Seal wanted for the lid of a paint tank. There is no pressure, only water-based paint that slops while the machine drives. Crews take the lid off by hand to clean the tank.

From the lid's centre: the lid is 454 × 360 mm with 82 mm corner radii. The opening in the tank's rim below is 402 × 308 mm with 56 mm radii. Eight hand-tightened M6 screws pass at (±95, ±169) and (±216, ±80). Round each screw lies a steel ring, 13 mm across and 2 mm high, which sets the gap between lid and rim. The lid is only 2 mm sheet, so it can't press hard between screws. One a machine, 100 a year.

Hand-tight screws and a thin lid leave little force to seal with, so the material must be soft. Closed-cell foam gives way easily and doesn't soak up paint. I take 3 mm sheet. The steel rings stop the lid at 2 mm, which squeezes the foam by a third however hard someone turns the screws.

A narrow seal inside the screws would have only about 8 mm of land beside the rings. The gasket therefore covers the whole 26 mm land, with the lid's outline outside and the rim's opening inside. Eight 13.5 mm holes let the rings drop in with 0.25 mm of play all round. At least 4 mm of foam stays outside each hole, so the gasket remains one piece when it is lifted.

It is laser-cut from sheet. A cutting die wouldn't pay at 100 a year.

The model, in OpenSCAD:

```openscad
// Lid gasket.

$fn = 256;

GASKET_T = 3;
GASKET_STOP_D = 13;

TANK_L = 570;
TANK_W = 316;
TANK_R = 60;
TANK_LIP = 22;
LID_X = 80;
LID_L = TANK_L - 2 * LID_X;
LID_SCREWS = concat(
    [for (x = [-95, 95], y = [-1, 1] * (TANK_W + TANK_LIP) / 2) [x, y]],
    [for (x = [-1, 1] * (LID_L + TANK_LIP) / 2, y = [-80, 80]) [x, y]]
);

// The tank's or the lid's outline, grown all round.
module tank_plan(length, grow) {
    offset(r = TANK_R + grow)
        square([length - 2 * TANK_R, TANK_W - 2 * TANK_R], center = true);
}

linear_extrude(GASKET_T)
    difference() {
        tank_plan(LID_L, TANK_LIP);
        tank_plan(LID_L, -4);
        for (spot = LID_SCREWS)
            translate(spot)
                circle(d = GASKET_STOP_D + 0.5);
    }
```
